A robot arm's two largest joints each need a body for strain gauges that holds the gear's fixed cup and twists measurably under it, with 210 N m at the peak. Take the seat of the cup as zero: the cup's boss is 40 mm across with a 20 mm bore and eight M4 screws on 30 mm, a diamond-coated friction shim 0.2 mm thick lies between it and the seat, its thin floor flexes 0.6 mm in front of the seat, and a sleeve 2 mm long centres it in the sensor. In front a housing with a 98 mm bore ends 1 mm behind zero, and a motor housing with the same bore, 3 mm deep, follows on the rear; O-rings of 1.5 mm cord seal both, twelve M5 screws on 111 mm clamp the stack, a 3 mm dowel stands at 15° on that circle, and the gauge lead leaves rearward at 140.3°, 45.5 mm from the axis. Outside there is room for 123 mm, and 800 a year are wanted.

The gauges need a metal that strains a lot and springs back fully, so I use 7075-T6. The body is turned, drilled, and milled free between its spokes.

Four spokes, 10 mm wide, 9.5 mm thick and 18.5 mm long, join the hub to the rim. At 210 N m each carries about 1,400 N. That is 1.5 × 1,400 / 95 = 22 MPa of shear at mid-width, or some 400 microstrain along gauges set at 45°, a strong signal. Bending at the hub end is about 90 MPa, far below yield, and corners of 3.2 mm radius soften it. One spoke points at 140.3°, so the gauge print runs along it to the lead's exit. The rear face is flat for bonding.

The front is cut back 1 mm between 40 and 93 mm, which gives the cup's floor 1.6 mm to flex in.

Pilots of 98 mm, 3.5 mm long in front and 2.5 mm behind, centre both housings, and are long enough to pass the O-rings before these are squeezed. The dowel's hole has 0.1 mm of room, since it only sets the angle.

CAD program (CadQuery, mm):

```python
"""Torque sensor L. The seat of the cup, which is the brief's zero, lies at z = -52 here; the front points to +z."""

import math
import cadquery as cq

EDGE = 0.3
GEAR_FIT = 0.01  # the pilots between the two splines of a gear, turned to H6 and h5
CLOSE_FIT = 0.1
SPIGOT = 2.5  # the sensor's front pilot stands so far over the cup's seat, and its wall is as thick
BOLTS = 8
STACK_SCREWS = 4
SIGNAL_WAY = 134
SIGNAL_PITCH = 5  # the two leads of the signal way lie this far to each side
SPOKES = 4
CUP_CLEAR = 1
STACK_DOWEL = 3
STACK_DOWEL_AT = 15

od = 122
bolt_clear, bolt_circle = 5.5, 111
register = 98
boss = (20, 40, 30)  # bore, outside, screw circle
cup_screw, cup_screws = 4, 8
sensor_rim = 9.5
spigots = (3.5, 2.5)
spoke, spoke_root = 10, 27.5
case_circle = (85 + 97) / 4  # radius
gauge_angle = SIGNAL_WAY + math.degrees(math.asin(SIGNAL_PITCH / case_circle))

sensor_hub = -52
sensor_top = sensor_hub + SPIGOT
rim_top = sensor_top - spigots[0]
rim_foot = rim_top - sensor_rim
foot = rim_foot - spigots[1]

bore, ring, pilot = boss[0] / 2, register / 2 - SPIGOT, register / 2 - GEAR_FIT / 2
lip = pilot - 1.2

# (radius, z), with a chamfer on each square outside corner
profile = [
    (bore + EDGE, sensor_hub), (bore, sensor_hub - EDGE),
    (bore, rim_foot + EDGE), (bore + EDGE, rim_foot),
    (lip, rim_foot),
    (lip, foot + EDGE), (lip + EDGE, foot),
    (pilot - EDGE, foot), (pilot, foot + EDGE),
    (pilot, rim_foot),
    (od / 2 - EDGE, rim_foot), (od / 2, rim_foot + EDGE),
    (od / 2, rim_top - EDGE), (od / 2 - EDGE, rim_top),
    (pilot, rim_top),
    (pilot, sensor_top - EDGE), (pilot - EDGE, sensor_top),
    (ring + EDGE, sensor_top), (ring, sensor_top - EDGE),
    (ring, sensor_hub),
]

dowel_angle = math.radians(STACK_DOWEL_AT)
dowel_place = (bolt_circle / 2 * math.cos(dowel_angle), bolt_circle / 2 * math.sin(dowel_angle))

sensor = (
    cq.Workplane("XZ")
    .polyline(profile)
    .close()
    .revolve(360, (0, 0, 0), (0, 1, 0))
    .copyWorkplane(cq.Workplane("XY", origin=(0, 0, sensor_top)))
    # Stack and module screws
    .polarArray(bolt_circle / 2, 0, 360, BOLTS + STACK_SCREWS)
    .hole(bolt_clear)
    # Flexspline screws
    .polarArray(boss[2] / 2, 0, 360, cup_screws)
    .hole(cup_screw)
    # Stack dowel
    .pushPoints([dowel_place])
    .hole(STACK_DOWEL + CLOSE_FIT)
)

# The ring that is milled out round the sensor's hub, so that the cup's diaphragm flexes freely.
cup_room = (
    cq.Workplane("XY", origin=(0, 0, sensor_hub - CUP_CLEAR))
    .circle(ring)
    .circle(boss[1] / 2)
    .extrude(CUP_CLEAR)
)

# Four windows leave the spokes, which shear and bend under torque.
windows = (
    cq.Workplane("XY", origin=(0, 0, rim_foot))
    .circle(register / 2 - 3)
    .circle(spoke_root)
    .extrude(sensor_hub - rim_foot)
)
for n in range(SPOKES // 2):
    bar = cq.Workplane("XY", origin=(0, 0, rim_foot)).box(od, spoke, 30)
    windows = windows.cut(bar.rotate((0, 0, 0), (0, 0, 1), 360 * n / SPOKES))
windows = windows.edges("|Z").fillet(3.2).rotate((0, 0, 0), (0, 0, 1), gauge_angle)

result = sensor.cut(cup_room).cut(windows)
```
